This block closes the front of a magnetic gripper's 40 mm square air cylinder and holds its steel pole against up to 640 N forward. From the joint face, the cylinder's 27.92 mm spigot enters 12.5 mm, the pole's 27.84 mm flange lies from 12.7 to 14.5 mm with a 25.92 mm shank going on through the front, and a rubber pad rests on the front at 17.5 mm. Four M4 screws on a 28 mm square enter 7.5 mm, a 3 mm dowel enters 4 mm, two M4 bracket screws 12 mm apart enter one side by 6 mm at 10 mm height, and 4 mm switches must slide in from the cylinder's lengthwise slots; 1,000 are needed a year.

The switch slots have to continue across the joint, so I saw this block from the cylinder's own extruded profile, in 6063-T6, then bore, drill, tap and anodise it.

The 28 mm bore is 14.5 mm deep and ends at a lip 3 mm thick with a 26 mm hole. The flange bears on the ring between 26 and 27.84 mm, which is 78 mm², so 640 N gives 8.2 MPa. The depth leaves 0.2 mm between flange and spigot; the screws therefore close the joint face and do not squeeze the thin spigot.

The screw threads are blind, with the drill stopping over 4 mm below the front. The bracket threads run right through the wall into the bore, where the spigot covers them. The dowel hole is 3.2 mm, loose on purpose: the spigot centres the block, and the dowel only lines up the slots.

CAD program (CadQuery, mm):

```python
"""Front housing."""

import math
import cadquery as cq

LEAD_IN, THREAD_MOUTH = 0.3, 0.15
DRILL_POINT = 140
BODY = 40
BAND_WIDTH, BAND_HEIGHT, BAND_RADIUS = 20.5, 0.5, 0.5
CORNER_CHAMFER, CORNER_RADIUS = 2.3, 1
SLOT_PITCH, SLOT_MOUTH, SLOT_LIP_RADIUS = 10, 3.4, 0.4
SLOT_D, SLOT_AXIS_DEPTH = 4.3, 2.5  # C-slot for 4 mm round cylinder switches
END_EDGE, SEAM_EDGE = 0.3, 0.15
HOUSING_LENGTH = 17.5
M4 = 4
M4_PITCH = 0.7
MOUNT_PITCH, MOUNT_FROM_END = 12, 7.5
MOUNT_THROUGH = 10.5  # the housing's pair runs through its wall, which holds no air, and is shut by the spigot
SEAT_D = 26
SPIGOT_D = 28
LIP_DEPTH = 14.5
TIE_PITCH = 28
TIE_THREAD, TIE_DRILLED = 10, 12.5
DOWEL_AT = (-7, 16)
DOWEL_DRILLED = 5.5
DOWEL_CLEAR_D = 3.2  # in the housing, which the spigot centres


def profile_outline():
    """Corners (x, y) of the profile, anticlockwise: a raised band on each side, and chamfered corners."""
    top, shoulder, band = BODY / 2, BODY / 2 - BAND_HEIGHT, BAND_WIDTH / 2
    half = [(top, band), (shoulder, band + BAND_HEIGHT), (shoulder, shoulder - CORNER_CHAMFER)]
    side = [(x, -y) for x, y in reversed(half)] + half
    corners = []
    for _ in range(4):
        corners += side
        side = [(-y, x) for x, y in side]
    return corners


def profile_body():
    def beside_band(edge):
        center = edge.Center()
        return min(abs(center.x), abs(center.y)) < BAND_WIDTH / 2 + 2 * BAND_HEIGHT

    return (
        cq.Workplane("XY")
        .polyline(profile_outline()).close()
        .extrude(HOUSING_LENGTH)
        .edges("|Z").filter(beside_band).fillet(BAND_RADIUS)
        .edges("|Z").filter(lambda e: not beside_band(e)).fillet(CORNER_RADIUS)
    )


def sensor_slot():
    """A sensor slot, open towards +x; its lips are rounded on the inside."""
    mouth = cq.Workplane("XY").rect(SLOT_D, SLOT_MOUTH, centered=(False, True)).extrude(HOUSING_LENGTH)
    return (
        cq.Workplane("XY")
        .circle(SLOT_D / 2)
        .extrude(HOUSING_LENGTH)
        .union(mouth)
        .edges("|Z").filter(lambda e: 0 < e.Center().x < SLOT_AXIS_DEPTH)
        .fillet(SLOT_LIP_RADIUS)
    )


def round_piece(*corners):
    """A round piece about the z axis, from corners (diameter, z) of half its section."""
    return (
        cq.Workplane("XZ")
        .polyline([(d / 2, z) for d, z in corners]).close()
        .revolve(360, (0, 0, 0), (0, 1, 0))
    )


def point_length(d):
    return d / 2 / math.tan(math.radians(DRILL_POINT / 2))


def blind_hole(d, depth, drill=None, drilled=None, mouth=0.0):
    """A hole that runs down from the origin: tapped or reamed to d over depth, drilled on to its point, chamfered at the mouth."""
    drill, drilled = drill or d, drilled or depth
    corners = [(0, 0), (d + 2 * mouth, 0), (d, -mouth), (d, -depth), (drill, -depth), (drill, -drilled), (0, -drilled - point_length(drill))]
    return round_piece(*dict.fromkeys(corners))


def mounting_places(z):
    return [(side * MOUNT_PITCH / 2, -BODY / 2, z) for side in (-1, 1)]


def tie_places():
    return [(x * TIE_PITCH / 2, y * TIE_PITCH / 2) for x, y in ((1, 1), (-1, 1), (-1, -1), (1, -1))]


housing = (
    profile_body()
    .faces("<Z").edges().chamfer(SEAM_EDGE)
    .faces(">Z").edges().chamfer(END_EDGE)
)

slot = sensor_slot().translate((BODY / 2 - SLOT_AXIS_DEPTH, 0, 0))
for angle in (0, 180):
    for y in (-SLOT_PITCH / 2, SLOT_PITCH / 2):
        housing = housing.cut(slot.translate((0, y, 0)).rotate((0, 0, 0), (0, 0, 1), angle))

# Seat for the tube's spigot, and the lip that holds the outer pole's flange
housing = housing.cut(round_piece(
    (0, 0), (SPIGOT_D + 2 * LEAD_IN, 0), (SPIGOT_D, LEAD_IN), (SPIGOT_D, LIP_DEPTH), (SEAT_D, LIP_DEPTH),
    (SEAT_D, HOUSING_LENGTH), (0, HOUSING_LENGTH)))

tie_hole = blind_hole(M4, TIE_THREAD, M4 - M4_PITCH, TIE_DRILLED, THREAD_MOUTH).rotate((0, 0, 0), (1, 0, 0), 180)
for x, y in tie_places():
    housing = housing.cut(tie_hole.translate((x, y, 0)))

dowel_hole = blind_hole(DOWEL_CLEAR_D, DOWEL_DRILLED, mouth=LEAD_IN).rotate((0, 0, 0), (1, 0, 0), 180)
housing = housing.cut(dowel_hole.translate((*DOWEL_AT, 0)))

mounting_hole = blind_hole(M4, MOUNT_THROUGH, mouth=THREAD_MOUTH).rotate((0, 0, 0), (1, 0, 0), 90)
for place in mounting_places(HOUSING_LENGTH - MOUNT_FROM_END):
    housing = housing.cut(mounting_hole.translate(place))

result = housing
```
